- Leads magnetic flux round a solenoid coil, from the top of its core to a steel plate below, and carries heat down.
- Datum: that plate's top face, on the coil axis.
- A 12 mm core passes through. The coil must slide off it upward.
- Inside the part: a bobbin 44 mm long with 23.6 mm flanges, and a wave washer 0.8 mm high.
- A second washer presses on the part's top at +49.8 mm with 25 N.
- A 3 mm pin stands 2 mm out of the plate at x = 10.5 mm and must stop rotation.
- Two plastic shrouds, 2.6 mm across, hang from the bobbin at x = 13 mm, y = ±2.5 mm, down to +1.3 mm.
- Room: 13 mm to each side, 23 mm toward -x.
- The plunger's tip has 42 mm² of iron.
- Dry housing; 2,000 a year.

A C of bent strip does the whole job in one piece and leaves the +x side open for the coil's terminals. I cut it from 2.5 mm DC01, a soft steel that conducts flux well, bend it twice and plate it against rust.

At 24 mm wide the strip has 60 mm² of section, more than the plunger's tip. Beside the 12.2 mm core holes 29.5 mm² remain, which carry only the flux that leaves the core's far half.

The back's inner face stands 14 mm from the axis. With a 2 mm inside radius, the bend ends 12 mm from the axis, just clear of the flange's 11.8 mm. The legs are 44.8 mm apart, for bobbin and washer.

Both legs end at x = 11.5 mm, 0.2 mm short of the shrouds. A 3.2 mm slot, open at the lower leg's edge, takes the pin.

The model, in OpenSCAD:

```openscad
// Yoke.

$fn = 96;

KEY_X = 10.5;
COIL_L = 44;
COIL_BORE = 12.2;
YOKE_T = 2.5;
YOKE_R = 2;
YOKE_W = 24;
YOKE_BACK = 14;
YOKE_FRONT = 11.5;
YOKE_CORNER = 3;
KEY_SLOT = 3.2;
WAVE_H = 0.8;
YOKE_H = COIL_L + WAVE_H + 2 * YOKE_T;
PLAY = 0.2;
eps = 0.01;

module rounded_rectangle(w, h, r) {
    offset(r = r)
        square([w - 2 * r, h - 2 * r], center = true);
}

// Side view: x along the plates, y up
module profile() {
    translate([0, YOKE_H / 2])
        difference() {
            rounded_rectangle(2 * (YOKE_BACK + YOKE_T), YOKE_H, YOKE_R + YOKE_T);
            rounded_rectangle(2 * YOKE_BACK, COIL_L + WAVE_H, YOKE_R);
        }
}

// Top view: open past the back, rounded at the front corners
module outline() {
    hull() {
        translate([-YOKE_BACK - YOKE_T - 1, -YOKE_W / 2])
            square([1, YOKE_W]);
        for (s = [-1, 1])
            translate([YOKE_FRONT - YOKE_CORNER, s * (YOKE_W / 2 - YOKE_CORNER)])
                circle(YOKE_CORNER);
    }
}

module key_slot() {
    hull()
        for (x = [KEY_X - PLAY, 2 * YOKE_FRONT - KEY_X + PLAY])
            translate([x, 0])
                circle(d = KEY_SLOT);
}

module yoke() {
    difference() {
        intersection() {
            rotate([90, 0, 0])
                linear_extrude(YOKE_W + 2, center = true)
                    profile();
            translate([0, 0, -1])
                linear_extrude(YOKE_H + 2)
                    outline();
        }
        translate([0, 0, -1])
            cylinder(h = YOKE_H + 2, d = COIL_BORE);
        translate([0, 0, -eps])
            linear_extrude(YOKE_T + 2 * eps)
                key_slot();
    }
}

yoke();
```
